The robot's two circuit boards, its fuses and its terminals ride on one shelf above the batteries, wired on the bench and lowered in. Datum: hull centre on the inside floor; x forward, y left.

- Battery straps reach z 26. Motors fill the space beyond x ±94.
- Left: two posts at (±40, 68), tops at z 27, tapped M3.
- Right: wall face at y −98, with M3 clearance holes at x ±33, z 19, screwed from outside.
- Already in the left wall: a switch, body to y 78 and tags to y 70, between x 10 and 30; sockets to y 82.
- A servo hangs above, 40.4 × 20, centred (46.9, −32.5), its underside at z 30.3. It dips 2 mm under load.
- M3 patterns: boards 88 × 42 at (−32, −57) and 60 × 42 at (−18, −3); pairs 48 apart along x at (−17, 44), 48 along y at (−67, 10), 28 along x at (±62, 62).

It carries under 0.3 kg. The hull's width varies by 0.5 mm. 60 a year.

A light load and many fixings call for a flat sheet: 2 mm 5052, laser cut, 164 × 168 mm. It lies on the left posts with its underside 1 mm above the battery straps.

At the right, two 16 mm wide legs bend down against the wall in one stroke. Press nuts in them take screws from outside, where a driver can reach. The post holes are slots of 4 × 5 mm, which give an M3 screw 1 mm of travel each way, so the legs can be pulled tight to the wall whatever the hull's width.

The shelf has to go down past the switch. Its left edge stops at y 76, and a 28 mm wide notch reaches in to y 68 to clear the tags.

The servo's underside is only 1.3 mm above the sheet and dips 2 mm, so it gets an opening with 3 mm to spare all round. Boards stand on pressed-in standoffs and the blocks on pressed-in studs, so nothing needs holding from below.

The part in build123d (millimetres):

```python
"""Tray.

The origin is on the sheet's top face, 29 above the brief's datum. The heights FLOOR_Z, TRAY_Z,
LEG_SCREW_Z and LEG_END count from the ground, 35 below that datum.
"""

from build123d import *

HULL_T = 3
SHEET_T, SHEET_R = 2, 2  # bracket sheet and its inside bend radius
M3_WIDE = 4
M3 = 3
CLINCH_HOLE = 4.2  # self-clinching M3 nuts and standoffs
CORNER_R = 2
HULL_W = 202
CLEARANCE = 32
WALL_Y = HULL_W / 2
FLOOR_Z = CLEARANCE + HULL_T
INNER_Y = WALL_Y - HULL_T
SERVO_L = 40.4
SERVO_W = 20
SERVO_AXIS = 10.1
SERVO_MID = SERVO_AXIS - SERVO_L / 2
PAN_X = 57
MODULE = 1
PAN_TEETH = 26
SERVO_TEETH = 39
GEAR_CENTRES = MODULE * (PAN_TEETH + SERVO_TEETH) / 2
PACK_X = 40
STUD_Y = 68
TRAY_POST_L = 25
TRAY_Z = FLOOR_Z + TRAY_POST_L + 2 * SHEET_T
TRAY_L, TRAY_RIGHT, TRAY_LEFT, TRAY_R = 164, -92, 76, 5  # it lifts out past switch and sockets
TRAY_NOTCH, SERVO_ROOM, TRAY_PLAY = (28, 16), 3, 0.5
LEG_X, LEG_SCREW_Z = 33, 54
LEG_W, LEG_END = 16, 47
BOARD_RIM = 4
CONTROLLER, CONTROLLER_AT = (96, 50), (-32, -57)
REGULATOR, REGULATOR_AT = (68, 50), (-18, -3)
FUSE_BLOCK_AT = (-17, 44)
STRIP_AT = (-67, 10)
BLOCK_EAR_PITCH = 48
HOLDER_X = 62
HOLDER_Y = 62
HOLDER_EAR_PITCH = 28
SWITCH_X = 20


def grid(pitch_x, pitch_y, centre=(0, 0)):
    return [(centre[0] + a * pitch_x / 2, centre[1] + b * pitch_y / 2) for a in (-1, 1) for b in (-1, 1)]


def shifted(points, by):
    return [(x + by[0], y + by[1]) for x, y in points]


def board_holes(size, centre=(0, 0)):
    return grid(size[0] - 2 * BOARD_RIM, size[1] - 2 * BOARD_RIM, centre)


def parallel(corners, distance):
    """The corners of a path that runs this far to the left of the given one."""
    ways = [(Vector(b) - Vector(a)).normalized() for a, b in zip(corners, corners[1:])]
    lefts = [Vector(-way.Y, way.X) for way in ways]
    mitres = [(a + b) / (1 + a.dot(b)) for a, b in zip([lefts[0], *lefts], [*lefts, lefts[-1]])]
    return [(u + distance * m.X, v + distance * m.Y) for (u, v), m in zip(corners, mitres)]


def bent_strip(corners, thickness, radius):
    """Section of bent sheet: one face runs through the corners and the metal lies to its left."""
    far = parallel(corners, thickness)
    with BuildSketch() as section:
        Polygon(*corners, *reversed(far), align=None)
        for before, corner, after, other in zip(corners, corners[1:], corners[2:], far[1:]):
            turns_left = (Vector(corner) - Vector(before)).cross(Vector(after) - Vector(corner)).Z > 0
            outside, inside = (corner, other) if turns_left else (other, corner)
            fillet(section.vertices().sort_by_distance(outside)[0], radius + thickness)
            fillet(section.vertices().sort_by_distance(inside)[0], radius)
    return section.sketch


STRAP_NUTS, TRAY_POSTS = [[(end * PACK_X, side * STUD_Y) for end in (-1, 1)] for side in (-1, 1)]
FUSE_EARS = [(-BLOCK_EAR_PITCH / 2, 0), (BLOCK_EAR_PITCH / 2, 0)]
STRIP_EARS = [(0, -BLOCK_EAR_PITCH / 2), (0, BLOCK_EAR_PITCH / 2)]
HOLDER_EARS = [(-HOLDER_EAR_PITCH / 2, 0), (HOLDER_EAR_PITCH / 2, 0)]
BLOCK_STUDS = [*shifted(FUSE_EARS, FUSE_BLOCK_AT), *shifted(STRIP_EARS, STRIP_AT),
               *shifted(HOLDER_EARS, (-HOLDER_X, HOLDER_Y)), *shifted(HOLDER_EARS, (HOLDER_X, HOLDER_Y))]
BOARD_SCREWS = board_holes(CONTROLLER, CONTROLLER_AT) + board_holes(REGULATOR, REGULATOR_AT)

with BuildPart() as tray:
    with BuildSketch(Plane.YZ.offset(-LEG_X), Plane.YZ.offset(LEG_X)):
        add(bent_strip([(0, 0), (-INNER_Y, 0), (-INNER_Y, LEG_END - TRAY_Z)], SHEET_T, SHEET_R))
    extrude(amount=LEG_W / 2, both=True)
    fillet(tray.edges().filter_by(Axis.Y).group_by(Axis.Z)[0], CORNER_R)
    with BuildSketch():
        with Locations((0, (TRAY_LEFT + TRAY_RIGHT) / 2)):
            RectangleRounded(TRAY_L, TRAY_LEFT - TRAY_RIGHT, TRAY_R)
        with Locations((SWITCH_X, TRAY_LEFT)):  # passes the switch's terminals
            RectangleRounded(*TRAY_NOTCH, TRAY_R, mode=Mode.SUBTRACT)
    extrude(amount=-SHEET_T)
    with BuildSketch():  # the pan servo dips in here when a load bends the deck
        with Locations((PAN_X + SERVO_MID, -GEAR_CENTRES)):
            RectangleRounded(SERVO_L + 2 * SERVO_ROOM, SERVO_W + 2 * SERVO_ROOM, SERVO_ROOM)
    extrude(amount=-SHEET_T, mode=Mode.SUBTRACT)
    with Locations(*BOARD_SCREWS):
        Hole(CLINCH_HOLE / 2)
    with Locations(*BLOCK_STUDS):
        Hole(M3 / 2)
    with BuildSketch():  # slots take up the hull's width
        with Locations(*TRAY_POSTS):
            SlotCenterToCenter(2 * TRAY_PLAY, M3_WIDE, rotation=90)
    extrude(amount=-SHEET_T, mode=Mode.SUBTRACT)
    with BuildSketch(Plane.XZ):
        with Locations((-LEG_X, LEG_SCREW_Z - TRAY_Z), (LEG_X, LEG_SCREW_Z - TRAY_Z)):
            Circle(CLINCH_HOLE / 2)
    extrude(amount=WALL_Y, both=True, mode=Mode.SUBTRACT)

result = tray.part
```
